This link joins a robot's elbow to its rolling wrist. Datum: the middle of the elbow axis, z toward the wrist. On that axis lies a drive, 57 mm across and 53 long, with six M3 threads on 50 mm in one end and two plugs, 14 mm wide, 7.5 mm either side of centre near the other. The upper arm's cheeks stand 66 mm apart. At 135 degrees of fold their edge comes to z 54, 23 mm to the inner side, and the link enters a hollow of 44 mm radius, cut off by a slope from 32.5 mm off centre at z 57.5 to 46 at 73.5. The link ends at z 128. There a 78 mm bearing ring, its underside at z 106, takes six M3 on 70 mm; a 56 mm drive, 46 long, hangs under it, with two such plugs on the outer side. Plugs reach 33 mm off a drive's axis. A loose clip in the ring, above the wrist drive's plugs, must be kept from dropping out. A 10 mm thick harness plug enters at the elbow. Elbow torque peaks at 40 N m. Weight loads the shoulder; 150 a year.

Weight matters and the number is small, so it is printed in ABS.

The elbow end is a drum 65 mm wide, 0.5 mm clear of each cheek. The drive slides in from one side and is screwed to a 6 mm wall at the other. A 31 mm slot lets it pass with both plugs in, and an 11.5 mm slot in the drum admits the harness plug edgewise. That slot also admits a slim fingertip, which its end can shear against the upper arm with 40,000 / 38 = 1,050 N. So the designer of the harness clips is asked for an ABS strip, 2.5 mm thick and 6.5 mm wide, that clips in along one edge of the slot once the plug is through and leaves 11.5 - 6.5 = 5 mm for the 4 mm lead. A 3 mm bridge across the slot at each end keeps the strip to its edge, and the slot is longer by as much. Feet 7 mm deep stand on the drive, so that a finger can't push the strip in. The arm mustn't run without it.

Above the drum the tube is 86 mm across, tapering to 83. Its inner side is cut back along the slope, 1 mm inside the hollow, and its shoulders are relieved for the folding cheeks. Six ribs carry the ring's inserts. The wrist drive ends at z 60, level with the step above the drum's side walls. With no gap, a small print error would hold the ring off its ribs, so the step is sunk 1 mm under the drive, to z 59, over a 57 mm circle.

Between drum and ribs the wall is thinned to 2.1 mm at the least. There 40 N m gives 40,000 / 10,700 = 3.7 MPa, low enough even across the layers. The slotted root is weaker and is to be tested.

The model, in FreeCAD:

```python
"""Forearm."""

import math

import FreeCAD as App
import Part
from FreeCAD import Vector

GAP = 0.5  # between links that turn on each other
SLIP = 0.4  # on the diameter of a printed seat
WALL = 3
LEAD_IN = 0.5
M3_CLEAR = 3.4
M3_SINK = 6.8
INSERT_D = 4
INSERT_HOLE = 7
FAR = 120  # a cut that runs right out of a piece
HARNESS_D = 4
LARGE_D, LARGE_L = 57, 53
SMALL_D, SMALL_L = 56, 46
PILOT_D = 38
CASE_PCD = 50
PLUG_W = 14
PLUG_T = 6
PLUG_TO = 33
PLUG_OFF = 7.5
RING_D = 78
RING_H = 20.5
RING_TOP = -1.5
RING_PCD = 70
RING_ANGLES = [36 + 57.6 * k for k in range(6)]  # of its screws; the plugs pass between the last and the first
RIB_W, RIB_R, RIB_L, CLIP_RIB_R = 8, 31, 8.5, 36
MOUNT_T = 6
TONGUE = LARGE_L / 2 + MOUNT_T
DRUM_R, DRUM_WALL, DRUM_SLOT = 38, 2.5, (-60, 85)  # with 3 mm at each end for the bridges of the clip-in strip
DRUM_SLOT_W = PLUG_T + HARNESS_D + 1.5  # passes a plug edgewise with its round lead; the strip then narrows it to 5, against fingers
FOREARM_R, J5_R, J5_SEAM = 43, 41.5, 128
FOREARM_BORE_R, FOREARM_BORE_Z, FOREARM_BORE_RAMP = 40, (66, 96), 4  # the wall is thinner between the drum's root and the ring's ribs
POCKET, POCKET_HOLE_Z = [(31.5, 58), (43, 72)], 63
CHEEK_RELIEF = [(-6, 43), (21, 55), (33, 59)]
X, Y, Z = Vector(1, 0, 0), Vector(0, 1, 0), Vector(0, 0, 1)


def polar(r, angle):
    return r * math.cos(math.radians(angle)), r * math.sin(math.radians(angle))


def circle_of(pcd, count, first=0):
    return [polar(pcd / 2, first + 360 * k / count) for k in range(count)]


def polygon(points):
    return Part.Face(Part.makePolygon(points + points[:1]))


def prism(points, a, b):
    """A profile of (y, z) extruded along x from a to b."""
    return polygon([Vector(min(a, b), y, z) for y, z in points]).extrude(X * abs(b - a))


def block(x, y, z):
    return Part.makeBox(abs(x[1] - x[0]), y[1] - y[0], z[1] - z[0], Vector(min(x), y[0], z[0]))


def turned(profile, side=X):
    """A profile of (radius, z), drawn towards "side" and revolved about z."""
    return polygon([side * r + Z * z for r, z in profile]).revolve(Vector(0, 0, 0), Z, 360)


def both(half):
    return -half, half


CASE_HOLES = circle_of(CASE_PCD, 6, 30)
RING_HOLES = [polar(RING_PCD / 2, angle) for angle in RING_ANGLES]
RING_UNDER = RING_TOP - RING_H
HINGE_FOOT = App.Placement(Vector(LARGE_L / 2, 0, 0), App.Rotation(Vector(1, 0, 1), 180))  # swaps x and z
J5_SEAT = App.Placement(Vector(0, 0, J5_SEAM), App.Rotation(Z, -90))


def ring_ribs():
    """Six ribs that carry a bearing ring, which the tube's wall centres, and a seventh that keeps the ring's clip from dropping out."""
    rib = block((RIB_R, 2 * RIB_R), both(RIB_W / 2), (RING_UNDER - RIB_L, 0))
    clip_rib = block((CLIP_RIB_R, 2 * RIB_R), both(RIB_W / 2), (RING_UNDER - RIB_L, 0))
    return clip_rib.multiFuse([rib.rotated(Vector(0, 0, 0), Z, angle) for angle in RING_ANGLES])


def ring_seat():
    """The room of a bearing ring and of its six inserts."""
    r = (RING_D + SLIP) / 2
    room = turned([(0, RING_UNDER), (r, RING_UNDER), (r, RING_TOP), (r + LEAD_IN, RING_TOP + LEAD_IN), (r + LEAD_IN, LEAD_IN), (0, LEAD_IN)])
    inserts = [Part.makeCylinder(INSERT_D / 2, INSERT_HOLE, Vector(x, y, RING_UNDER - INSERT_HOLE)) for x, y in RING_HOLES]
    return room.multiFuse(inserts).removeSplitter()


def hinge_seat():
    """The room of a large module that slides in from the slotted side and is screwed to the far wall."""
    r, mouth = (LARGE_D + SLIP) / 2, -LARGE_L - MOUNT_T
    room = turned([(0, 0), (r, 0), (r, mouth + LEAD_IN), (r + 2 * LEAD_IN, mouth - LEAD_IN), (0, mouth - LEAD_IN)])
    pilot = Part.makeCylinder((PILOT_D + SLIP) / 2, MOUNT_T + 1)
    # countersunk screws centre the module and bear on the whole wall
    screw = turned([(0, 0), (M3_CLEAR / 2, 0), (M3_CLEAR / 2, MOUNT_T - (M3_SINK - M3_CLEAR) / 2), (M3_SINK / 2, MOUNT_T), (M3_SINK / 2, MOUNT_T + 1), (0, MOUNT_T + 1)])
    screws = [screw.translated(Vector(x, y, 0)) for x, y in CASE_HOLES]
    return room.multiFuse([pilot] + screws).removeSplitter()


(y0, z0), (y1, z1) = POCKET
inner, half, (low, high) = J5_R - WALL, LARGE_L / 2, FOREARM_BORE_Z

hollow = turned([(0, 0), (inner + 1, 0), (inner, J5_SEAM), (0, J5_SEAM)], Y)
hollow = hollow.fuse(turned([(0, low), (inner, low), (FOREARM_BORE_R, low + FOREARM_BORE_RAMP), (FOREARM_BORE_R, high - FOREARM_BORE_RAMP), (inner, high), (0, high)], Y)).removeSplitter()
hollow = hollow.common(prism([(-30, 16), (-FOREARM_R, 50), (-FOREARM_R, J5_SEAM), (y1, J5_SEAM), (y1, z1 + 4), (y0 - 2.8, z0 + 1), (y0 - 2.8, 16)], *both(FAR)))
for side in (-1, 1):
    hollow = hollow.cut(block((side * half, side * FAR), both(FAR), (0, z0 + 2)))
hollow = hollow.cut(ring_ribs().transformed(J5_SEAT.toMatrix()))
drive_end = J5_SEAM + RING_UNDER - SMALL_L
drive_r = SMALL_D / 2 + GAP
# sinks the step under the wrist drive, which mustn't stand on it
hollow = hollow.fuse(turned([(0, drive_end - 1), (drive_r, drive_end - 1), (drive_r, drive_end + GAP), (0, drive_end + GAP)], Y))
hollow = hollow.fuse(Part.makeCylinder(DRUM_R - DRUM_WALL, 2 * half, Vector(-half, 0, 0), X)).removeSplitter()

p = turned([(0, 0), (FOREARM_R, 0), (FOREARM_R, 35), (J5_R, J5_SEAM), (0, J5_SEAM)], Y)
p = p.common(prism([(-DRUM_R + 1, 0), (-FOREARM_R - 1, 38), (-FOREARM_R - 1, J5_SEAM), (y1, J5_SEAM), (y1, z1), (y0, z0), (y0, 0)], *both(FAR)))
p = p.fuse(Part.makeCylinder(DRUM_R, 2 * TONGUE, Vector(-TONGUE, 0, 0), X)).removeSplitter()
for side in (-1, 1):  # room for the upper arm's cheeks
    p = p.cut(prism([(-FAR, -FAR), (-FAR, 24), (-30, 31), (-19, 39), *CHEEK_RELIEF, (FAR, CHEEK_RELIEF[-1][1]), (FAR, -FAR)], side * TONGUE, side * FAR))
p = p.cut(hollow)
p = p.cut(ring_seat().transformed(J5_SEAT.toMatrix()))
p = p.cut(hinge_seat().transformed(HINGE_FOOT.toMatrix()))
plugs = PLUG_OFF + PLUG_W / 2 + 2 * GAP  # the module slides in with both leads plugged; they leave the plugs along its axis, and go ahead through this slot
p = p.cut(block((-TONGUE, -half), both(plugs), (0, PLUG_TO + 3 * GAP)))
p = p.cut(Part.makeCylinder(M3_CLEAR / 2, FAR - y0 + 1, Vector(0, y0 - 1, POCKET_HOLE_Z), Y))
a, b = DRUM_SLOT
p = p.cut(prism([(0, 0), *[polar(FAR / 2, angle - 90) for angle in (a, (a + b) / 2, b)]], *both(DRUM_SLOT_W / 2)))

result = p.removeSplitter()
Part.show(result)
```
